In a two-stage belt drive this shaft takes 3.4 N m from a wheel at its lower end and passes it to a 20 mm wide 3GT belt through 18 teeth. Heights count from the underside of the wheel: the wheel's 10 mm bore runs from 3 to 11.5 mm and has a groove for a key of 3 x 3 x 8 mm, the belt from 12.5 to 32.5 mm, and two ball bearings with 10 mm bores from 36 to 42 and from 67.5 to 73.5 mm. The belt pulls sideways with 400 N, washers and M4 screws clamp the wheel and the inner rings from both ends, and 600 shafts are needed a year.

Eighteen teeth leave a root circle of only 14 mm. A separate pinion on a 10 mm shaft would have 0.6 mm over its keyway, so the teeth are cut into the shaft itself. I choose C45: turned first, then hobbed, with the bearing seat ground last.

The toothed part is 22 mm long for the 20 mm belt, and its lower end is the shoulder that the wheel is clamped against. The belt acts 16.5 mm below the lower bearing's centre, so the bending stress in the 10 mm seat is 400 × 16.5 / 98 ≈ 67 MPa.

The keyway is 1.8 mm deep and runs out at the end. Both ends stop short of their washers, by 0.2 mm below and 0.5 mm above. The screws therefore clamp the wheel and the rings, and not the shaft. Each end has an M4 thread.

The model, in CadQuery:

```python
"""Idler shaft."""

import math
import cadquery as cq

WALL_Z = 263
CARRIER_T = 9
CARRIER_Z = WALL_Z + CARRIER_T
ROLL_BELT = dict(big=80, small=18, teeth=102, width=20, z=218, angle=196)  # 393 N at the peak torque; drawn to 200 N a span by the idler's tension screw
BELT_PITCH = 3
PITCH_LINE = 0.381
GROOVE, GROOVE_RADII = [(1.1, 0), (0.9, 0.22), (0.6, 0.93)], (0.25, 1.52, 0.85)  # 3GT: half width and depth where its tip, flank and root arcs begin
ROLL_TEETH_Z = 217
ROLL_TEETH_H = 22
WHEEL_Z = 205.5
WHEEL_RECESS_H = 3
IDLER_D = 10
IDLER_KEY_W = 3
IDLER_KEY_L = 8
IDLER_KEY_DEPTH = 1.8
BEARING_Z = 241.5
HOUSING_FLANGE_T = 7


def pitch_radius(belt, which):
    return belt[which] * BELT_PITCH / (2 * math.pi)


def tip_radius(belt, which):
    return pitch_radius(belt, which) - PITCH_LINE


def grooves(belt, which, z, height):
    """The 3GT grooves of a pulley; one lies on the x axis."""
    tip, (round_off, flank, root) = tip_radius(belt, which), GROOVE_RADII
    left = [(math.sqrt((tip - depth) ** 2 - half ** 2), half) for half, depth in GROOVE]
    corners = left + [(x, -y) for x, y in left[::-1]]
    groove = cq.Workplane("XY", origin=(0, 0, z)).moveTo(*corners[0])
    for corner, radius in zip(corners[1:], (round_off, -flank, -root, -flank, round_off)):
        groove = groove.radiusArc(corner, radius)
    groove = (
        groove.lineTo(tip + 0.5, corners[-1][1])
        .lineTo(tip + 0.5, corners[0][1])
        .close()
        .extrude(height)
    )
    return (
        cq.Workplane("XY")
        .polarArray(0, 0, 360, belt[which])
        .eachpoint(lambda loc: groove.val().moved(loc))
    )


PINION = (ROLL_TEETH_Z - WHEEL_Z, ROLL_TEETH_Z - WHEEL_Z + ROLL_TEETH_H)
HOUSING_H = CARRIER_Z + HOUSING_FLANGE_T - BEARING_Z
IDLER_L, PINION_TIP = BEARING_Z + HOUSING_H - 0.5 - WHEEL_Z, tip_radius(ROLL_BELT, "small")
IDLER_END, IDLER_TAP_H = WHEEL_RECESS_H + 0.2, 12  # both ends stop short of their washers


def idler_section():
    r = IDLER_D / 2
    return [(r - 0.41, IDLER_END), (r - 0.01, IDLER_END + 0.4), (r - 0.01, PINION[0]), (PINION_TIP, PINION[0]), (PINION_TIP, PINION[1]), (r, PINION[1]),
            (r, IDLER_L - 0.4), (r - 0.4, IDLER_L)]


shaft = (
    cq.Workplane("XZ")
    .polyline([(0, IDLER_END), *idler_section(), (0, IDLER_L)])
    .close()
    .revolve(360, (0, 0, 0), (0, 1, 0))
    .cut(grooves(ROLL_BELT, "small", PINION[0], ROLL_TEETH_H))
)

# the keyway runs out at the end
keyway = (
    cq.Workplane("YZ", origin=(IDLER_D / 2 - IDLER_KEY_DEPTH, 0, IDLER_END + (IDLER_KEY_L - IDLER_KEY_W) / 2))
    .slot2D(IDLER_KEY_L + IDLER_KEY_W, IDLER_KEY_W, 90)
    .extrude(IDLER_KEY_W)
)

result = (
    shaft.cut(keyway)
    .faces("<Z").workplane(origin=(0, 0, 0)).hole(4, IDLER_TAP_H)
    .faces(">Z").workplane(origin=(0, 0, 0)).hole(4, IDLER_TAP_H)
)
```
